Each side of every stator tooth in a 200 V class motor needs insulation between the steel and the coil wound round it, 72,000 pieces a year. The tooth's flank is flat, 13 mm high from tip to yoke and 96 mm long. At the tip a shoulder runs 6.1 mm out from the flank, square to it; at the yoke a face runs out 11.4 mm to the slot's centre line, where the next tooth's insulation begins. The inside corners have R0.5. On each end of the tooth sits a plastic cap, as wide as the tooth and 3 mm high under the wire, which insulates the end face. The coil is built up 5.2 mm at the tip and 9.4 mm at the yoke, is wound in place by a needle, and runs at up to 120 °C.

Insulation here must be thin, because its thickness comes straight out of the copper's room. PET film of 0.35 mm, cut on a steel-rule die and folded hot, does that with a cheap tool; a moulded wall would be thicker.

It is a channel. The 13 mm back lies on the flank, and two legs cover the shoulder and the yoke. The tip leg is 6.4 mm, so it covers the steel edge by 0.3 mm. The yoke leg is 11.1 mm, which stops 0.3 mm short of the centre line and leaves the neighbour its place. Both reach past the coil.

At 98 mm long, it stands 1 mm out of the steel at each end, beside the cap, where the wire begins its turn over it. The folds are R0.4 inside and R0.75 outside, so they sit clear of the slot's R0.5 corners.

The part in build123d (millimetres):

```python
"""Slot liner. A channel of film: its back lies on the tooth's flank (y = 0), its legs on tip and yoke."""

from build123d import *

SHEET = 0.5
SHEETS = 192
STACK_L = SHEET * SHEETS
TIP_BACK = 57.5
YOKE_AT = 70.5
LINER_T, LINER_R, LINER_OVER, LINER_LEGS = 0.35, 0.4, 1, (6.4, 11.1)


def outline(points, plane=Plane.XY):
    """A polygon; a third number rounds that corner."""
    with BuildSketch() as sketch:
        Polygon(*[p[:2] for p in points], align=None)
        for x, y, radius in (p for p in points if len(p) > 2):
            fillet(sketch.vertices().sort_by_distance((x, y, 0))[0], radius)
    return plane * sketch.sketch


LINER_L = STACK_L + 2 * LINER_OVER
LINER_W = YOKE_AT - TIP_BACK

half, t, (tip, yoke) = LINER_W / 2, LINER_T, LINER_LEGS
with BuildPart() as liner:
    extrude(outline([(-half, tip), (-half, 0, LINER_R + t), (half, 0, LINER_R + t), (half, yoke), (half - t, yoke), (half - t, t, LINER_R),
                     (t - half, t, LINER_R), (t - half, tip)]), LINER_L / 2, both=True)

result = liner.part
```
